A quadcopter's battery hangs under its base plate in a hook-and-loop strap. Two of these parts, one at each side, tie the strap to the plate; that makes 20,000 a year.

- Strap: 15 mm wide, 1 mm thick, passing between the plate and this part.
- Fixing points: two M2 threads in the plate, 22.6 mm apart, in line across the strap's width, screws from below.
- A flush screw head lies in the plate midway between them.
- Battery: its side may come within 3.3 mm of the line through the two threads.
- Load: in a crash the 75 g battery pulls with 100 times its weight, 74 N; each side carries 37 N downward.
- The strap is pulled tight often and must not be cut.

The part is a small bridge: two feet on the plate and a beam under which the strap is threaded. It has to be narrow beside the battery and thin beneath the plate, so I mill it from 6061-T6 aluminium.

It is 5 mm wide, which keeps its side 2.5 mm from the screw line, clear of the battery. The strap way is 16 x 1.3 mm, for a strap of 15 x 1. With a total height of 2.8 mm the beam is 1.5 mm thick. Taken as freely supported at the screws with the load in the middle, it sees 37 N x 22.6 / 4 = 209 N mm, and 209 / (5 x 1.5²/6) = 111 MPa, under half of the alloy's yield strength.

The length of 28 mm leaves 1.6 mm beyond each 2.2 mm hole. Tumbling takes the edges off for the strap's sake, and anodising follows.

The model, in CadQuery:

```python
"""Strap anchor."""

import cadquery as cq

M2_CLEAR = 2.2
ANCHOR_SCREW = 11.3
ANCHOR_W = 5.0
ANCHOR_L = 28.0
ANCHOR_H = 2.8
ANCHOR_GAP = (16, 1.3)
DOWN = (True, True, False)

anchor = (
    cq.Workplane("XY")
    .box(ANCHOR_W, ANCHOR_L, ANCHOR_H, centered=DOWN)
    .edges("|Z")
    .fillet(1.5)
    .translate((0, 0, -ANCHOR_H))
)
screws = (
    cq.Workplane("XY")
    .pushPoints([(0, ANCHOR_SCREW), (0, -ANCHOR_SCREW)])
    .circle(M2_CLEAR / 2)
    .extrude(-ANCHOR_H)
)
gap = (
    cq.Workplane("XY")
    .box(2 * ANCHOR_W, *ANCHOR_GAP, centered=DOWN)
    .translate((0, 0, -ANCHOR_GAP[1]))
)

result = anchor.cut(screws).cut(gap)
```
